The cup is the lower half of a single-use centrifuge chamber for 400 mL of cells. 400 a year ship with new machines, and every later run takes another.

Heights are from its underside, on the axis.
- Lid: fits a 120 mm bore and a 124 mm outside at height 40; its skirt hangs 6 mm down outside. It is joined for good.
- Driver below: 8 degree taper, radius 22.6 at 0 and 24.15 at -11. Two opposite slots, 10.2 wide, have floors at radius 20.6. Sprung 5 mm balls at -5.2 stand out to radius 21.8 and must hold the cup down.
- A flat bar, 8 mm wide, lies on the inner floor from the axis to x -51. Liquid must flow beneath it, from the axis to its far end.
- A microscope looks up at radius 48; cells must lie at height 4.

It spins at 2,500 rpm, with 1.4 N m at peak.

Cells are viewed through the floor and each run uses a cup, so it is moulded in clear polycarbonate.

Full of liquid at 2,500 rpm, the wall sees 1,000 × 262² × 0.06² / 2 = 0.124 MPa. In a 2 mm wall that is 0.124 × 60 / 2 = 3.7 MPa, low for polycarbonate. The floor is 4 mm thick, which puts the cells at the right height and leaves depth for a channel 3 wide and 2 deep. The channel runs 3.5 mm past the bar's end, as its mouth. A low deflector arc stands on both sides of the bar.

The skirt matches the driver's taper. Its two lugs reach in to radius 21, between -10 and -7, just under the balls; 1.2 mm chamfers lead them in. Windows above the lugs let side cores shape their upper faces.

The mould parts 7.5 mm below the rim, so no flash meets the lid's 6 mm skirt. The gate can't sit there too: the 2 mm wall freezes in about a quarter of the time that the 4 mm floor takes, and the floor, no longer fed, could sink or hold voids where the cells are viewed. So the gate goes on the floor's underside, inside the skirt, in a dimple 5 mm wide and 1 mm deep that keeps its stub off the driver. The dimple lies 8 mm from the axis, which leaves 4 mm between it and the channel.

The sides of the deflector, the channel and the lugs have 1 degree of draft; upright, they would drag on the mould as it opens. The lugs narrow downward, so they keep their full reach on top, where the balls hold them.

The model, in build123d:

```python
"""Chamber cup. Its underside, the brief's height 0, lies at z = 176."""

import math
from functools import cache
from build123d import *

DRAFT = 0.6
CHAMBER_R = 60
CHAMBER_WALL = 2
CHAMBER_UNDER = 176
CHAMBER_FLOOR = 180
CHAMBER_LID = 216
SKIRT_R, SKIRT_FOOT, TAPER, LUG_R, LUG_ZS, LUG_W = 22.6, 165, 8, 21, (166, 169), 10
CUP_PARTING = CHAMBER_LID - 7.5  # the mould parts below the lid's skirt
CHAMBER_FILLET = 1
RIB_FILLET = 0.8
GATE_X, GATE_D, GATE_DEPTH = 8, 5, 1  # a dimple in the floor's underside, clear of the channel
CUT = Mode.SUBTRACT


def outline(plane, points, radius=0):
    """radius rounds all corners; a third number in a point rounds that corner alone."""
    with BuildSketch(plane) as sketch:
        Polygon(*[point[:2] for point in points], align=None)
        if radius:
            fillet(sketch.vertices(), radius)
        for x, y, own in (point for point in points if len(point) == 3):
            fillet(sketch.vertices().sort_by_distance((x, y))[0], own)
    return Sketch([f if f.normal_at().dot(plane.z_dir) > 0 else -f for f in sketch.sketch.faces()])


def turned(*points, mode=Mode.ADD):
    """The profile (radius, z) revolved about z."""
    revolve(outline(Plane.XZ, points), Axis.Z, mode=mode)


def slant(run, angle=1):
    return run * math.tan(math.radians(angle))


def taper_r(z):
    return SKIRT_R + slant(CHAMBER_UNDER - z, TAPER)


@cache
def make_chamber_cup():
    r, out, z0, floor, top = CHAMBER_R, CHAMBER_R + CHAMBER_WALL, CHAMBER_UNDER, CHAMBER_FLOOR, CHAMBER_LID
    lean, foot, skirt = slant(top - z0, 0.6), SKIRT_FOOT, taper_r(SKIRT_FOOT)
    with BuildPart() as cup:
        turned((0, z0), (SKIRT_R, z0, CHAMBER_FILLET), (skirt, foot), (skirt + 2.1, foot), (skirt + 2.25, z0, CHAMBER_FILLET), (out - lean, z0, CHAMBER_FILLET + CHAMBER_WALL),
               (out + slant(top - CUP_PARTING, DRAFT), CUP_PARTING), (out, top, RIB_FILLET), (r, top), (r - lean, floor + 2, 2 * CHAMBER_FILLET), (r - 5, floor), (0, floor))
        (low, high), half = LUG_ZS, LUG_W / 2
        narrow = slant(high - low)
        for side in (-1, 1):  # two lugs with lead-ins, under windows in the skirt; their draft leaves them full size on top
            with BuildPart() as lug:
                profile = [(side * LUG_R, high), (side * (skirt + 1.5), high), (side * (skirt + 1.5), low), (side * (LUG_R + narrow), low)]
                extrude(outline(Plane.XZ.offset(-LUG_W), profile), 2 * LUG_W)
                extrude(outline(Plane.YZ, [(-half, high), (half, high), (half - narrow, low), (narrow - half, low)]), side * 2 * skirt, mode=Mode.INTERSECT)
                chamfer(lug.edges().group_by(Axis.Z)[0], 1.2)
        for side in (-1, 1):
            add(lug_window(side), mode=CUT)
        flare = slant(top - floor)
        with BuildPart():  # the deflector before the channel's mouth, with draft on its sides and ends
            turned((47, floor - 1), (50.5, floor - 1), (50.5, floor), (49.5, floor, RIB_FILLET), (49.5 - slant(3), floor + 3), (48 + slant(3), floor + 3),
                   (48, floor, RIB_FILLET), (47, floor))
            extrude(outline(Plane.XZ, [(-r, floor), (-26, floor), (-26 - flare, top), (-r, top)]), r, both=True, mode=Mode.INTERSECT)
            extrude(outline(Plane.YZ, [(-4.5, floor), (4.5, floor), (4.5 + flare, top), (-4.5 - flare, top)]), -r, mode=CUT)
        with BuildSketch(Plane.XY.offset(floor - 2)):  # the radial channel, which widens upward
            SlotCenterPoint((-26.5, 0), (0, 0), 3)
        extrude(amount=2, taper=-1, mode=CUT)
        with Locations((GATE_X, 0, z0)):  # the gate's stub stays inside this dimple
            Cone(GATE_D / 2, GATE_D / 2 - slant(GATE_DEPTH), GATE_DEPTH, align=(Align.CENTER, Align.CENTER, Align.MIN), mode=CUT)
    return cup.part


def lug_window(side, reach=SKIRT_R + 6):
    with BuildPart() as opening:
        half = LUG_W / 2 + 0.5
        plan = [(side * (LUG_R - 1), -half), (side * reach, -half - slant(reach - LUG_R)), (side * reach, half + slant(reach - LUG_R)), (side * (LUG_R - 1), half)]
        extrude(outline(Plane.XY.offset(LUG_ZS[1]), plan), CHAMBER_UNDER - LUG_ZS[1])
    return opening.part


result = make_chamber_cup()
```
